The mast of a golf trolley folds forward by 90 degrees on a pivot near the axle. Its lowest piece turns on that pivot and locks the mast upright. Sizes are from the pivot axis.

- Pivot: an 8 mm shoulder screw through two cheeks 34 mm apart, with a 1.6 mm nylon washer at each side.
- Mast: a 25 mm tube of aluminium 6061 that rises from this piece and is joined to it for good.
- Stop: a fixed bar, its face 1 mm behind the axis, from 15 to 33 mm below.
- An M8 bolt points rearward from the bar, 26 mm below the axis, and ends 26 mm behind it. A knob on it needs 12 mm of thread. Slackened, the bolt swings down and must come free.
- Moment: 110 N m, pressing onto the stop.
- 3,000 a year, outdoors.

Seen from the side, the foot has one outline over its whole width: a round of 13 mm radius about the pivot, and a tab hanging from it. So it is cut from an extruded profile. 3,000 pieces need only about 100 m of it, and the saw gives the width. 6061 welds to the mast.

The width is 30.2 mm, which leaves 0.6 mm of play between the washers. The round is slightly wider than the 25 mm tube, so the tube's coped end lands on it all round.

The tab is 12 mm thick and reaches 36 mm down. The stop pushes with 110 / 0.024 = 4.6 kN, which bends the tab where it leaves the round: 50 N m / 725 mm³ = 70 MPa. Its thickness also leaves 13 mm of bolt for the knob. The bolt's slot is 9 mm wide and open at the bottom, so the slackened bolt drops out and stays on the trolley.

CAD program (build123d, mm):

```python
"""Mast foot."""

from build123d import *

CLEAR = {3: 3.4, 4: 4.5, 5: 5.5, 6: 6.6, 8: 9}  # clearance holes of metric screws
WASHER_T = 1.6
PIVOT_BORE = 8.2
CHEEK_GAP = 34
FOOT_W, FOOT_R, TAB_T, TAB_DROP = CHEEK_GAP - 2 * WASHER_T - 0.6, 13, 12, 36
LOCK_DROP = 26


def mast_foot_outline():
    with BuildSketch() as outline:
        Circle(FOOT_R)
        with Locations((FOOT_R, 0)):
            Rectangle(TAB_T, TAB_DROP, align=(Align.MAX, Align.MAX))
        fillet(outline.vertices().group_by(Axis.Y)[0], 1)
    return outline.sketch


with BuildPart() as foot:
    extrude(mast_foot_outline(), FOOT_W / 2, both=True)
    Hole(PIVOT_BORE / 2)
    with BuildSketch(Plane.YZ):  # open below, so that the slackened bolt swings out
        with Locations((-TAB_DROP, 0)):
            SlotCenterToCenter(2 * (TAB_DROP - LOCK_DROP), CLEAR[8])
    extrude(amount=2 * FOOT_R, mode=Mode.SUBTRACT)

result = foot.part
```
